Carries the wrist of a painting robot and houses its three drive shafts.

- Datum: the wrist's first axis at the elbow-side face; x sideways, y up.
- Elbow: ten M8 bolts at x −14 and 117, y 0, ±60, ±118; 8 mm dowels at (−14, 90) and (117, −90).
- Shafts: steel, 22 mm tubes, at (60.2, −66.9), (44.5, 65.9) and (66, 0), fixed lengthwise at the elbow. Near the wrist each has ball bearings 42 × 12 and 35 × 10 mm, 47 mm apart.
- Wrist gear case: face at 1046 mm, 164 mm centring recess, six M6 screws.
- A 17 mm hose bundle reaches the wrist on the datum axis.
- A paint-equipment plate stands at x −28, from 45 to 754 mm along.
- Load: 15 kg 289 mm beyond the wrist face, plus about 23 kg of wrist. Temperature may rise 35 K.
- Light; purged, IP65. 100 a year.

A closed tube resists bending and twisting at little weight, so this is a cored sand casting in aluminium A356. The tube is 100 mm wide with 7 mm walls. It tapers from 240 to 193 mm high, since the bending moment falls toward the wrist.

The tube lies to one side of the datum axis, which leaves the hoses a free lane outside it. Over the last 276 mm a channel of 29 mm radius leads them into the wrist. Three ribs carry the equipment plate and are notched for hoses.

The wrist end is solid for 60 mm. All bearing seats and the centring spigot are cut there in one set-up, so the gears mesh at the right distance. Aluminium outgrows the steel shafts by 1.05 m × 11 × 10⁻⁶ × 35 = 0.4 mm, so the seats let both bearings slide 1 mm each way.

Plugged holes in the 18 mm root flange reach the shaft couplings.

The model, in FreeCAD:

```python
"""Forearm. z runs along the wrist's first axis (J4) from the elbow's axis (J3), so the brief's datum, the elbow-side face, is at z = 290."""

import math
import FreeCAD as App
import Part
from FreeCAD import Vector

DRAFT = 1  # sand castings
STOCK = 3  # machining stock on castings
CLEARANCE = {6: 6.6, 8: 9}


def sin(angle):
    return math.sin(math.radians(angle))


def cos(angle):
    return math.cos(math.radians(angle))


def tan(angle):
    return math.tan(math.radians(angle))


def polar(r, angle):
    return r * cos(angle), r * sin(angle)


def grid(xs, ys):
    return [(x, y) for x in xs for y in ys]


def outline(*corners):
    """A wire through corners (u, v); a third number rounds the corner."""
    points, ends = [Vector(c[0], c[1], 0) for c in corners], []
    for k, (p, corner) in enumerate(zip(points, corners)):
        size = corner[2] if len(corner) > 2 else 0
        if not size:
            ends.append((p, None, p))
            continue
        back, on = (points[k - 1] - p).normalize(), (points[(k + 1) % len(points)] - p).normalize()
        half = math.degrees(back.getAngle(on)) / 2
        leg = size / tan(half)
        crest = p + (back + on).normalize() * (size / sin(half) - size)
        ends.append((p + back * leg, crest, p + on * leg))
    edges = []
    for (start, crest, end), following in zip(ends, ends[1:] + ends[:1]):
        if crest is not None:
            edges.append(Part.Arc(start, crest, end).toShape())
        if (following[0] - end).Length > 1e-6:
            edges.append(Part.LineSegment(end, following[0]).toShape())
    return Part.Wire(edges)


def panel(u0, u1, v0, v1, r=0):
    return outline((u0, v0, r), (u1, v0, r), (u1, v1, r), (u0, v1, r))


def slab(wire, z0, z1):
    """Extrudes a wire's face from z0 to z1."""
    return Part.Face(wire.translated(Vector(0, 0, z0))).extrude(Vector(0, 0, z1 - z0))


def block(x0, x1, y0, y1, z0, z1):
    return Part.makeBox(x1 - x0, y1 - y0, z1 - z0, Vector(x0, y0, z0))


def drafted(y0, y1, z0, z1, start, end):
    """A block along x from start to end; draft narrows it on the way."""
    s = abs(end - start) * tan(DRAFT)
    low, high = (y0, y1, z0, z1), (y0 + s, y1 - s, z0 + s, z1 - s)
    if end < start:
        low, high = high, low
    wedge = Part.makeWedge(low[2], min(start, end), low[0], high[0], high[2],
                           low[3], max(start, end), low[1], high[1], high[3])
    wedge.Placement = App.Placement(Vector(0, 0, 0), App.Rotation(Vector(1, 1, 1), 240))  # the wedge's y along x
    return wedge


def parted(y0, y1, z0, z1, x0, parting, x1):
    """A block both ways from a mould's parting, with draft."""
    return drafted(y0, y1, z0, z1, parting, x0).fuse(drafted(y0, y1, z0, z1, parting, x1))


def turned(section):
    """Revolves a half section (radius, z) about z."""
    face = Part.Face(section.rotated(Vector(0, 0, 0), Vector(1, 0, 0), 90))
    return face.revolve(Vector(0, 0, 0), Vector(0, 0, 1), 360)


ALONG_X = App.Rotation(Vector(1, 1, 1), 120)  # sketches in y and z
ROOT_Z, ROOT_THICK, ROOT_X, ROOT_HALF = 290, 18, (-24, 126), 132
TUBE_X, TUBE_PARTING, TUBE_WALL = (-2, 98), 48, 7
TUBE_TOP, TUBE_BOTTOM = (130, 98), (-110, -95)  # at the root and at the wrist
END_Z, END_THICK = 1336, 14
CAST_END = END_Z + 5
CASE_R, CASE_LUG = 100, 116
CHANNEL_START, CHANNEL_R = 1060, 29
PLATE_X = -28  # the process plate's seat
PLATE_RIBS = (545, 780, 1030)
TOP_PADS = (535, 1030)
PAD_ENDS = (12, 76)


def tube_top(z):
    return TUBE_TOP[0] + (TUBE_TOP[1] - TUBE_TOP[0]) * (z - ROOT_Z) / (END_Z - ROOT_Z)


def tube_bottom(z):
    return TUBE_BOTTOM[0] + (TUBE_BOTTOM[1] - TUBE_BOTTOM[0]) * (z - ROOT_Z) / (END_Z - ROOT_Z)


def tube_section(z, inset=0):
    x0, x1, top, bottom = TUBE_X[0] + inset, TUBE_X[1] - inset, tube_top(z) - inset, tube_bottom(z) + inset
    section = outline((x1, top - 1.2, 26 - inset), (TUBE_PARTING, top), (x0, top - 1.2, 14 - inset),
                      (x0, bottom + 1.2, 14 - inset), (TUBE_PARTING, bottom), (x1, bottom + 1.2, 26 - inset))
    return section.translated(Vector(0, 0, z))


def case_plan():
    half = [(CASE_LUG, 40, 30), (CASE_LUG - 16, CASE_R + 0.2, 28), (TUBE_PARTING, CASE_R + 1.2), (-CASE_R, CASE_R - 1.8, CASE_R - 1)]
    return outline(*half, *[(x, -y, *r) for x, y, *r in half[::-1]])


def channel(start, r, rounding):
    section = outline((0, start), (r, start, rounding), (r, END_Z), (0, END_Z))
    return turned(section).translated(Vector(TUBE_X[0] - 1, 0, 0))


def plate_rib(z):
    start, end = TUBE_X[0] + 6, PLATE_X - STOCK
    sections = []
    for x, s in ((start, 0), (end, (start - end) * tan(2))):
        section = panel(tube_bottom(z) + 14 + s, tube_top(z) - 14 - s, z - 8 + s, z + 8 - s, 4 - s)
        section.Placement = App.Placement(Vector(x, 0, 0), ALONG_X)
        sections.append(section)
    return Part.makeLoft(sections, True, True)


def pad(y, z):
    return parted(y - 5, y + 5, z - 17, z + 17, PAD_ENDS[0], TUBE_PARTING, PAD_ENDS[1])


def forearm_skin():
    tube = Part.makeLoft([tube_section(ROOT_Z), tube_section(END_Z)], True, True)
    tube = tube.cut(channel(CHANNEL_START, CHANNEL_R, 20))
    root = parted(-ROOT_HALF - 1, ROOT_HALF + 1, ROOT_Z - STOCK - 1, ROOT_Z + ROOT_THICK + 2, ROOT_X[0], TUBE_PARTING, ROOT_X[1])
    end = parted(-120, 120, END_Z - END_THICK - 3, CAST_END + 2, -110, TUBE_PARTING, 120)
    end = end.common(slab(case_plan(), END_Z - 30, CAST_END))  # a core forms the end face
    ribs = [plate_rib(z) for z in PLATE_RIBS]
    pads = [pad(tube_top(z), z) for z in TOP_PADS]
    z = TOP_PADS[-1]
    pads.append(pad(tube_bottom(z), z))
    return tube.multiFuse([root, end] + ribs + pads)


GREASE_PORT = 10  # M10 x 1
FOREARM_BOLTS = grid((-14, 117), (-118, -60, 0, 60, 118))
ROOT_DOWELS = [(-14, 90), (117, -90)]
GEAR_MODULE = 1.5
RING_GEARS = {"J4": 100, "J5": 86, "J6": 68}  # teeth
WRIST_PINION = 20  # teeth
SHAFT_ANGLES = {"J4": -48, "J5": 56, "J6": 0}
SHAFT_AT = {axis: polar(GEAR_MODULE * (teeth + WRIST_PINION) / 2, SHAFT_ANGLES[axis]) for axis, teeth in RING_GEARS.items()}
PINION_BEARING = (20, 42, 12)  # bore, outside, width
TAIL_BEARING = (17, 35, 10)
PINION_SPAN = 47
PINION_FLOAT = 1
TAIL_AT = PINION_FLOAT + PINION_SPAN + (PINION_BEARING[2] - TAIL_BEARING[2]) / 2
END_WALL = TAIL_AT + TAIL_BEARING[2] + PINION_FLOAT
PINION_SEAT, TAIL_SEAT = PINION_BEARING[1] + 0.02, TAIL_BEARING[1] + 0.02  # H7
CASE_SCREWS = [polar(89, a) for a in (112, 165, 195, 248)] + [(107, 28), (107, -28)]
CASE_PILOT, CASE_SPIGOT, CASE_PLAY = 164, 2.5, 0.04  # a spigot, cut with the pinions' seats, centres the gear case
CASE_DOWEL = polar(89, 130)  # and this clocks it
GUARD_D = 49
BORE_SEAL, GUARD_COLLAR = (50, 62, 5), 2.5  # seals between the hose passage and the gear rooms
BORE_SEAL_SEAT = BORE_SEAL[2] + GUARD_COLLAR
GUIDE_THICK = 5
GUIDE_SEAT = panel(-1, 97, -92, 92, 11)
HOSE_LANE, PAINT_LANE = (-52, 2), (44, 60)  # notches in the ribs, behind the process plate
PLATE_SCREWS = grid(PLATE_RIBS[::2], (-70, 80)) + [(PLATE_RIBS[1], 12)]  # z and y
PLATE_THREAD, PLATE_DRILL = 12, 14  # depths of the M6 threads and their core holes


def end_bore(d, depth, at=(0, 0)):
    return Part.makeCylinder(d / 2, depth + CASE_SPIGOT, Vector(at[0], at[1], END_Z - depth))


BOLT_FACE = ROOT_Z + ROOT_THICK
SCREW_FACE = END_Z - END_THICK
SPIGOT = Part.makeCylinder((CASE_PILOT - CASE_PLAY) / 2, CASE_SPIGOT, Vector(0, 0, END_Z))
FOREARM_POCKETS = [
    # root face
    block(-80, 180, -190, 190, ROOT_Z - STOCK - 2, ROOT_Z),
    # spigot face
    block(-160, 170, -160, 160, END_Z + CASE_SPIGOT, END_Z + CASE_SPIGOT + STOCK + 1),
    # end face
    block(-160, 170, -160, 160, END_Z, END_Z + CASE_SPIGOT).cut(SPIGOT),
    # bearing seats, shaft ways and tail seats
    *[end_bore(PINION_SEAT, PINION_BEARING[2] + 2 * PINION_FLOAT, at) for at in SHAFT_AT.values()],
    *[end_bore(TAIL_BEARING[1] + 1, TAIL_AT - PINION_FLOAT, at) for at in SHAFT_AT.values()],
    *[end_bore(TAIL_SEAT, END_WALL + 1, at) for at in SHAFT_AT.values()],
    # guard seat
    end_bore(GUARD_D, END_THICK + 4),
    # seal seat
    end_bore(BORE_SEAL[1], BORE_SEAL_SEAT),
    # guide seat
    slab(GUIDE_SEAT, ROOT_Z, ROOT_Z + GUIDE_THICK),
    # hose lanes
    *[block(PLATE_X - 1, TUBE_X[0] - 1, lane[0], lane[1], z - 24, z + 24) for z, lane in grid(PLATE_RIBS, (HOSE_LANE, PAINT_LANE))],
    # plate ribs
    block(PLATE_X - STOCK - 1, PLATE_X, -170, 170, 470, 1100),
    # near bolt face
    block(-25, -5, -150, 150, BOLT_FACE, BOLT_FACE + 24),
    # far bolt face
    block(106, 130, -140, 140, BOLT_FACE, BOLT_FACE + 6),
    # near screw face
    block(-101, -24, -120, 120, SCREW_FACE - 24, SCREW_FACE),
    # far screw face
    block(100, 130, -110, 110, SCREW_FACE - 6, SCREW_FACE),
]
ACCESS_Z = ROOT_Z + ROOT_THICK / 2


def root_hole(d, at):
    return Part.makeCylinder(d / 2, ROOT_THICK + 1, Vector(at[0], at[1], ROOT_Z - 0.5))


def end_hole(d, at):
    return Part.makeCylinder(d / 2, END_THICK + 1, Vector(at[0], at[1], END_Z - END_THICK - 0.5))


def plate_hole(z, y):
    r, core = 3, 2.5
    hole = turned(outline((0, 0.5), (r, 0.5), (r, -PLATE_THREAD), (core, -PLATE_THREAD),
                          (core, -PLATE_DRILL), (0, -PLATE_DRILL - core * tan(31))))
    hole.Placement = App.Placement(Vector(PLATE_X, y, z), App.Rotation(Vector(0, 1, 0), -90))
    return hole


def grease_port(axis, side, wall):
    mouth = Vector(SHAFT_AT[axis][0], side * (ROOT_HALF + 1.5), ACCESS_Z)
    return Part.makeCylinder(GREASE_PORT / 2, wall + 1, mouth, Vector(0, -side, 0))


END_HOLES = [end_hole(CLEARANCE[6], at) for at in CASE_SCREWS] + [end_hole(6, CASE_DOWEL)]
FOREARM_HOLES = ([root_hole(CLEARANCE[8], at) for at in FOREARM_BOLTS]
                 + [root_hole(8, at) for at in ROOT_DOWELS]
                 + END_HOLES + [plate_hole(z, y) for z, y in PLATE_SCREWS]
                 + [grease_port("J4", -1, 31), grease_port("J5", 1, 11), grease_port("J6", 1, 11)])


def forearm_core():
    core = Part.makeLoft([tube_section(ROOT_Z - 70, TUBE_WALL), tube_section(END_Z - END_WALL, TUBE_WALL)], True, True)
    core = core.cut(channel(CHANNEL_START - TUBE_WALL, CHANNEL_R + TUBE_WALL, 27))
    shafts = [Part.makeCylinder(29 / 2, END_WALL + 47, Vector(x, y, END_Z - END_WALL - 2)) for x, y in SHAFT_AT.values()]
    return core.multiFuse(shafts)


casting = forearm_skin().cut(forearm_core())
for pocket in FOREARM_POCKETS:
    casting = casting.cut(pocket)
for hole in FOREARM_HOLES:
    casting = casting.cut(hole)

result = casting.removeSplitter()
Part.show(result)
```
